Between two belt stages of a robot's wrist drive, this shaft takes torque from a keyed pulley and passes it to a 15 mm wide GT belt of 5 mm pitch through 14 teeth. Measured upward from the lower end of the teeth, two bearings with 12 mm bores, 8 mm wide, lie at −10 to −2 and 19.5 to 27.5 mm, and the pulley's hub, with a 12 mm bore and a keyway for a 4 × 4 × 16 mm key, lies at −29 to −10 and must be clamped against the lower bearing's ring from the free end. A belt guide ring 1 mm thick with a 14 mm bore is pressed on at each end of the teeth; torque peaks at 4 N m, the belt pulls 360 N, the pulley's 140 N oppositely at −18.5 mm, the shaft turns at 1,000 rpm, and 1,500 are needed a year.

A separate pinion fails here. Fourteen teeth have a root circle of 17.2 mm, and a 12 mm bore with its keyway would leave 0.8 mm of metal. So shaft and teeth are one piece, turned from toothed 7075-T6 bar.

The teeth are 17 mm wide for the 15 mm belt. Beside them are seats of 14.055 mm for the guide rings, and their ends are the shoulders for the bearings. With both belts pulling, the upper bearing carries about 240 N, the lower almost none.

The 12 mm lower end carries bearing and pulley. It ends 0.5 mm inside the hub, so a washer and an M5 screw clamp hub and bearing ring against the shoulder. The key presses on its seat with 4 / 0.006 = 670 N, or 26 MPa. Only 1 mm of metal lies between key seat and thread, the tightest spot. The journals are ground in one chucking, and the shaft is hard anodised.

CAD program (FreeCAD, mm):

```python
"""Middle pulley shaft."""

import math

import FreeCAD as App
import Part
from FreeCAD import Vector


def polar(radius, angle):
    return Vector(radius * math.cos(math.radians(angle)), radius * math.sin(math.radians(angle)), 0)


def tip_diameter(teeth, pitch):
    return round(teeth * pitch / math.pi - 2 * CORD_HEIGHT[pitch], 2)


PRESS = 0.055
EDGE = 0.4  # chamfer of turned edges
SEAT_PLAY = 0.2
PITCH = {3: 0.5, 4: 0.7, 5: 0.8, 8: 1.25}
TAP_DRILL = {3: 2.5, 4: 3.3, 5: 4.2, 8: 6.8}
CORD_HEIGHT = {3: 0.38, 5: 0.57}
GROOVE = {3: (1.15, 0.87, 1.54, 0.3), 5: (1.97, 1.47, 2.57, 0.5)}  # the GT form: depth, and the radii of root, flank and tip
OUTPUT_TEETH = (42, 14)
OUTPUT_LEVEL = 22.5
INPUT_LEVEL = -1
OUTPUT_FACE = 17
SMALL_FLANGE = (26, 14)
SMALL_SEAT = SMALL_FLANGE[1] + PRESS
OVER_TEETH = 1
BEARING_BORE = 12
BEARING_WIDTH = 8
BEARING_LEVELS = (12.5, 42)
PINION_FROM, PINION_TO, BEARING_TOP = BEARING_LEVELS[0] + BEARING_WIDTH, BEARING_LEVELS[1], BEARING_LEVELS[1] + BEARING_WIDTH
MIDDLE_HUB_FROM = -5.5
MIDDLE_THREAD = 11
MIDDLE_END = INPUT_LEVEL + MIDDLE_HUB_FROM + 0.5 - OUTPUT_LEVEL
MIDDLE_SHAFT_OUTSIDE = [(BEARING_BORE, MIDDLE_END, PINION_FROM - OUTPUT_LEVEL), (SMALL_SEAT, PINION_FROM - OUTPUT_LEVEL, 0), (tip_diameter(OUTPUT_TEETH[1], 5) + OVER_TEETH, 0, OUTPUT_FACE),
                        (SMALL_SEAT, OUTPUT_FACE, PINION_TO - OUTPUT_LEVEL), (BEARING_BORE, PINION_TO - OUTPUT_LEVEL, BEARING_TOP - OUTPUT_LEVEL)]
MIDDLE_KEY = (4, 16)
MIDDLE_KEY_LEVEL = 3.2
MIDDLE_KEY_SEAT = 3.5


def drilled_depth(size, thread):
    return thread + 2 * PITCH[size]


def blind_thread(size, mouth, thread):
    """A tapped hole up from the level mouth, with its tap drill running on."""
    hole = Part.makeCylinder(size / 2, thread, Vector(0, 0, mouth))
    drill = Part.makeCylinder(TAP_DRILL[size] / 2, drilled_depth(size, thread), Vector(0, 0, mouth))
    return hole, drill


def contour(steps):
    """(radius, z) along turned steps (diameter, from, to), their edges chamfered."""
    points = []
    for k, (d, z0, z1) in enumerate(steps):
        for z, j, inward in ((z0, k - 1, 1), (z1, k + 1, -1)):
            rise = (d - steps[j][0]) / 2 if 0 <= j < len(steps) else d
            edge = min(EDGE, (z1 - z0) / 5, rise / 5)
            corner = [(d / 2 - edge, z), (d / 2, z + inward * edge)] if rise > 0 else [(d / 2, z)]
            points += corner[::inward]
    return points


def turned(outside):
    """Revolves the contour about z."""
    points = contour(outside) + [(0, outside[-1][2]), (0, outside[0][1])]
    profile = [Vector(r, 0, z) for r, z in points]
    face = Part.Face(Part.makePolygon(profile + profile[:1]))
    return face.revolve(Vector(0, 0, 0), Vector(0, 0, 1), 360)


def short_arc(centre, radius, start, end):
    """The shorter arc about centre from start to end."""
    middle = centre + ((start + end) * 0.5 - centre).normalize() * radius
    return Part.Arc(start, middle, end).toShape()


def toothed_outline(teeth, pitch):
    """A GT pulley's section: each groove has a round root and two flanks that are struck from the tip line; the teeth have rounded tips."""
    depth, root, flank, tip = GROOVE[pitch]
    rim, sunk, half = tip_diameter(teeth, pitch) / 2, depth - root, 180 / teeth
    aside = math.sqrt((flank - root) ** 2 - sunk**2)
    x, y = rim - sunk * flank / (flank - root), aside * root / (flank - root)

    # each tip rounding touches the rim from inside and the flank from outside
    reach = math.hypot(rim, aside)
    mouth = math.degrees(math.acos(((rim - tip) ** 2 + reach**2 - (flank + tip) ** 2) / (2 * (rim - tip) * reach))
                         - math.atan2(aside, rim))
    flank_centre = Vector(rim, -aside, 0)
    tip_centre = polar(rim - tip, mouth)
    touch = flank_centre + (tip_centre - flank_centre) * (flank / (flank + tip))

    def across(p):
        return Vector(p.x, -p.y, 0)

    low, high, lip = Vector(x, -y, 0), Vector(x, y, 0), polar(rim, mouth)
    arcs = [
        short_arc(across(tip_centre), tip, across(lip), across(touch)),
        short_arc(across(flank_centre), flank, across(touch), low),
        short_arc(Vector(rim - sunk, 0, 0), root, low, high),
        short_arc(flank_centre, flank, high, touch),
        short_arc(tip_centre, tip, touch, lip),
        short_arc(Vector(0, 0, 0), rim, lip, polar(rim, 2 * half - mouth)),
    ]
    return Part.Face(Part.Wire([arc.rotated(Vector(0, 0, 0), Vector(0, 0, 1), (2 * k + 1) * half)
                                for k in range(teeth) for arc in arcs]))


def pulley_body(teeth, pitch, outside):
    """Turned from toothed bar."""
    z0, z1 = outside[0][1], outside[-1][2]
    bar = toothed_outline(teeth, pitch).translated(Vector(0, 0, z0)).extrude(Vector(0, 0, z1 - z0))
    return turned(outside).common(bar)


def key_seat(key, floor, level):
    """A round-ended seat in a shaft along z, open toward +x."""
    r = key[0] / 2
    straight = (key[1] + SEAT_PLAY) / 2 - r
    a, b = Vector(floor, r, level - straight), Vector(floor, r, level + straight)
    c, d = Vector(floor, -r, level + straight), Vector(floor, -r, level - straight)
    outline = Part.Wire([
        Part.LineSegment(a, b).toShape(),
        Part.Arc(b, Vector(floor, 0, level + straight + r), c).toShape(),
        Part.LineSegment(c, d).toShape(),
        Part.Arc(d, Vector(floor, 0, level - straight - r), a).toShape(),
    ])
    return Part.Face(outline).extrude(Vector(key[0], 0, 0))


shaft = pulley_body(OUTPUT_TEETH[1], 5, MIDDLE_SHAFT_OUTSIDE)
for cutter in blind_thread(5, MIDDLE_END, MIDDLE_THREAD):
    shaft = shaft.cut(cutter)
shaft = shaft.cut(key_seat(MIDDLE_KEY, MIDDLE_KEY_SEAT, MIDDLE_KEY_LEVEL - OUTPUT_LEVEL))

result = shaft
Part.show(result)
```
